One shaft links a motor's bearings, its rotor bell and a propeller. Heights are in mm from the motor's mounting face.

- Two bearings of 6 mm bore, at 4 to 9 and 23 to 28; their inner rings must slide on.
- An M3 screw clamps a washer on the lower end, at 4, under the lower inner ring.
- A wave washer, 6.3 bore and 0.2 high as fitted, lies on the upper inner ring and needs a face above it.
- Bell: bore 7.0 from 30.5 to 36.8, a press fit that the shaft enters from below. The bell's underside passes on the propeller nut's pull.
- Propeller: bore 6, from 37.5 to 49, to be centred closely. Above it comes an M6 nut 7.3 high.
- Thrust 37 N upward, 8,000 rpm, outdoors. 8,000 a year.

Bearings and propeller both need true, hard diameters, and the shaft works outdoors. So it is stainless 420: turned, hardened, then ground.

From the bottom, a journal of 5.994 mm lets the inner rings slide. A collar 8.5 mm across, from 28.2 to 30.5, does two jobs: its lower face presses on the wave washer, and its upper face sits under the bell and takes the nut's pull. Above it, 7.03 mm gives the bell 0.03 mm of press, with a tapered lead-in.

The propeller centres on a ground seat of 5.97 mm, not on the thread, which starts at 47 mm, inside the hub's upper end. The M6 thread runs to 58.5 mm, 2.2 mm past the nut.

The lower end has M3 thread 8 mm deep. The 37 N thrust is about 8 MPa in that screw's core. A 60° centre in each end supports the shaft for grinding, so that journal and propeller seat run true to each other. The lower one is a countersink in the M3 hole's mouth, whose bare sharp edge wouldn't run true on a centre. It is 4 mm across and about 0.9 mm deep; a ring of end face 0.7 mm wide is left for the washer.

The part in build123d (millimetres):

```python
"""Shaft."""

import math
from build123d import *

TUBE_TOP = 28
BEARING_ID = 6
BEARING_W = 5
BEARINGS = (4, TUBE_TOP - BEARING_W)
JOURNAL_D = BEARING_ID - 0.006
WAVE_H = 0.2
COLLAR_Z, SHAFT_END = TUBE_TOP + WAVE_H, BEARINGS[0]  # the end screw seats its washer on the shaft, so that its force stays off the balls
BOSS_Z = 37.5
ROOF_Z = 30.5
BOSS_SINK = 0.7
SHAFT_TOP, THREAD_Z, COLLAR_D, PRESS_D, PRESS, CENTRE_D = 58.5, 47, 8.5, 7, 0.03, 2
END_THREAD = 8
END_DRILL = 10.5
END_CENTRE_D = 4  # the lower centre for grinding, in the M3 hole's mouth; it leaves end face for the washer
LEAD_IN = 0.3
HUB_BORE = 6


def drill_point(d):
    return d / 2 / math.tan(math.radians(59))


def section(points):
    """A half section (radius, height) to revolve about Z."""
    with BuildSketch(Plane.XZ) as sketch:
        with BuildLine():
            Polyline(points, close=True)
        make_face()
    return sketch.sketch


def tapped_end(thread, drill):
    """The room of a blind M3 hole that enters at z = 0 and goes up."""
    return section([(0, 0), (1.5, 0), (1.5, thread), (1.25, thread), (1.25, drill), (0, drill + drill_point(2.5))])


PROP_SEAT_D, SEAT_TOP, PRESS_TOP = HUB_BORE - 0.03, THREAD_Z - 1, BOSS_Z - BOSS_SINK
CENTRE_DEPTH = CENTRE_D / 2 / math.tan(math.radians(30))
END_CENTRE_DEPTH = END_CENTRE_D / 2 / math.tan(math.radians(30))  # to the cone's point, inside the M3 hole

c, low, press = LEAD_IN, SHAFT_END, (PRESS_D + PRESS) / 2
with BuildPart() as shaft:
    revolve(section([(0, low + END_CENTRE_DEPTH), (END_CENTRE_D / 2, low), (JOURNAL_D / 2 - c, low), (JOURNAL_D / 2, low + c), (JOURNAL_D / 2, COLLAR_Z), (COLLAR_D / 2, COLLAR_Z), (COLLAR_D / 2, ROOF_Z), (press, ROOF_Z),
                     (press, PRESS_TOP - 2 * c), (press - c, PRESS_TOP), (PROP_SEAT_D / 2, PRESS_TOP), (PROP_SEAT_D / 2, SEAT_TOP), (HUB_BORE / 2, THREAD_Z),
                     (HUB_BORE / 2, SHAFT_TOP - 0.7), (HUB_BORE / 2 - 0.7, SHAFT_TOP), (CENTRE_D / 2, SHAFT_TOP), (0, SHAFT_TOP - CENTRE_DEPTH)]), Axis.Z)  # M6 for a standard propeller with a 6 bore
    revolve(Pos(0, 0, low) * tapped_end(END_THREAD, END_DRILL), Axis.Z, mode=Mode.SUBTRACT)

result = shaft.part
```
